We need the rod-end head for a small single-acting air cylinder that pulls a drill's clamp. Distances run back from the rear face of the bracket that carries it.

- Bracket: 5.5 mm thick, 14.2 mm hole; an M14x1 nut, 3.5 mm thick, in front. On the gear case's side, 11 mm from the axis, a step of the bracket stands back to 4 mm.
- Rod: 7.96 mm, sliding 8.7 mm in an 8 x 10 x 8 mm bush, sealed by an 8 x 1.5 mm O-ring.
- Barrel: 20 mm outside, front face at 16 mm. Its mouth is 1.5 mm deep and narrows from 16.8 to 16.3 mm over the first 0.7 mm, to lead the O-ring in; then it is threaded M16x1 to 21.4 mm. A 14.5 x 1 mm O-ring seals the mouth.
- The piston's front face comes to 21.9 mm.
- Air enters from below at 10.5 mm through an elbow with an M5 stud, 4 mm long.
- A gear case slides past, 11.3 mm to one side of the axis.
- 6.2 bar; 127 N pushes the head against the bracket, and a return spring pulls the barrel with 43 N.
- Quantity: 1,000 a year.

Nearly every surface lies on the rod's axis, so the head is turned from 6061 bar. Aluminium will do, because the rod slides in the bush and not on the head.

The middle is a 21 mm square with turned corners. It clears the gear case by 0.8 mm and the bracket's step by 0.5 mm, seats flat on the bracket and gives the elbow a flat face. From that face to the inner bore there is 5.5 mm of metal, which takes the 4 mm stud.

The M14x1 nose is 9.5 mm long, so it passes bracket and nut by 0.5 mm. The bush is pressed in from its front. Behind that, a groove 10.6 mm across and 2 mm wide squeezes the rod's O-ring from 1.5 to 1.32 mm. The bore then opens to 10 mm, and air flows to the piston through a gap of 1 mm round the rod.

At the back, a 14.7 mm groove holds the barrel's O-ring ahead of the M16x1 thread. The end stops 0.5 mm short of the piston.

The part in build123d (millimetres):

```python
"""Cylinder head. z runs back from the front of the nose, so the bracket's rear face is at z = 9.5; -Y is down."""

from build123d import *

CUT = Mode.SUBTRACT
UP = (Align.CENTER, Align.CENTER, Align.MIN)


def steps(*parts, start=0):
    """A turned outline (z, diameter) from steps (diameter, length) and cones (from, to, length)."""
    points = []
    for *sizes, length in parts:
        points += [(start, sizes[0]), (start := round(start + length, 3), sizes[-1])]
    return list(dict.fromkeys(points))


RELIEF = 1.5
PORT_D = 5
BUSH_SEAT = 10
BLOCK = 21
BARREL_THREAD = 16
HEAD = steps((12.8, 14, 0.6), (14, 7.4), (12.5, RELIEF), (26, 16), (14.7, RELIEF), (BARREL_THREAD, 3.4), (BARREL_THREAD, 15, 0.5))
HEAD_BORE, HEAD_PORT = steps((BUSH_SEAT, 12.5), (8.2, 1), (10.6, 2), (8.2, 1), (10, 14.4)), 20


def half(outside, inside=()):
    """The half section of a turned piece."""
    inside = inside or [(outside[0][0], 0)]
    if inside[0][0] > outside[0][0]:
        inside = [(outside[0][0], 0), (inside[0][0], 0), *inside]
    if inside[-1][0] < outside[-1][0]:
        inside = [*inside, (inside[-1][0], 0), (outside[-1][0], 0)]
    return Face(Wire.make_polygon([(d / 2, 0, z) for z, d in dict.fromkeys([*outside, *inside[::-1]])]))


def turned(outside, inside=()):
    with BuildPart() as piece:
        revolve(half(outside, inside), Axis.Z)
    return piece.part


def bores(outline, places, plane=Plane.XY):
    """Cuts a stepped hole at each place of the plane, along its normal."""
    with Locations(*[plane.location * Pos(place) for place in places]):
        add(turned(outline), mode=CUT)


with BuildPart() as head:
    revolve(half(HEAD, HEAD_BORE), Axis.Z)
    Box(BLOCK, BLOCK, HEAD[-1][0], align=UP, mode=Mode.INTERSECT)
    bores(steps((PORT_D, BLOCK / 2)), [(0, HEAD_PORT)], Plane.XZ)

result = head.part
```
